Under each funnel of a laboratory extractor a waste cup, 68 mm across and 60 mm tall, stands in front of a 10 mm PP panel, and this part carries it. With the panel's face and the cup's underside as datums, the cup's axis is 95 mm forward, two M4 screws enter the panel 23 mm up and 29 mm to either side, and a hose elbow with a 13.2 mm threaded stud, 11 mm long, comes up on the cup's axis into a socket that it clamps down from below. A hand may lean on the cup's rim with 100 N, water and solvent drip over everything, and the yearly number is 720.

The worst case is 100 N on the cup's front edge, 129 mm from the panel. At the bend of a 40 mm wide arm in 3.42 mm sheet, 100 × 127 / 78 mm³ gives 163 MPa. Stainless 304 yields at about 210 MPa and stands the drips uncoated. A 2.5 mm sheet would see about 305 MPa and stay bent.

One laser-cut blank with one bend, 5 mm inside radius, makes the whole part. The arm ends in a round of 40 mm around a 13.5 mm hole, through which the elbow's stud clamps the socket. Enough stud remains above the sheet for 7.6 mm of thread.

The upright widens to a 72 × 14 mm bar for the two screws. They share about 100 × 129 / 18 = 720 N of pull, low enough for M4 threads in PP.

The part in CadQuery (millimetres):

```python
"""Cup bracket. y = 0 is the panel's face, z = 0 the arm's underside, 3.42 mm below the cup's; CUP_Z and CUP_SCREW_Z are heights above the bench."""

import cadquery as cq

FUNNEL_Y = -95  # axis of funnel and cup, from the panel's face
CLEAR_M4 = 4.5
CUP_Z = 244
CUP_SCREW_X, CUP_SCREW_Z, BRACKET_W, BRACKET_BAR_W, BRACKET_BAR_H, BRACKET_HOLE = 29, 267, 40, 72, 14, 13.5
BRACKET_T, BRACKET_R = 3.42, 5  # 10 gauge
BRACKET_Z = CUP_Z - BRACKET_T

top = CUP_SCREW_Z - BRACKET_Z + BRACKET_BAR_H / 2
bend = BRACKET_R + BRACKET_T

side = (
    cq.Workplane("YZ")
    .moveTo(FUNNEL_Y, 0)
    .lineTo(-bend, 0)
    .tangentArcPoint((0, bend), relative=False)
    .lineTo(0, top)
    .lineTo(-BRACKET_T, top)
    .lineTo(-BRACKET_T, bend)
    .tangentArcPoint((-bend, BRACKET_T), relative=False)
    .lineTo(FUNNEL_Y, BRACKET_T)
    .close()
    .extrude(BRACKET_W / 2, both=True)
)
bar = (
    cq.Workplane("XZ", origin=(0, 0, CUP_SCREW_Z - BRACKET_Z))
    .slot2D(BRACKET_BAR_W, BRACKET_BAR_H)
    .pushPoints([(-CUP_SCREW_X, 0), (CUP_SCREW_X, 0)])
    .circle(CLEAR_M4 / 2)
    .extrude(BRACKET_T)
)
funnel_axis = cq.Workplane("XY", origin=(0, FUNNEL_Y, 0))
bracket = (
    side.union(bar)
    .union(funnel_axis.circle(BRACKET_W / 2).extrude(BRACKET_T))
    .cut(cq.Workplane("XY", origin=(0, FUNNEL_Y, 0)).circle(BRACKET_HOLE / 2).extrude(BRACKET_T))
)

result = bracket
```
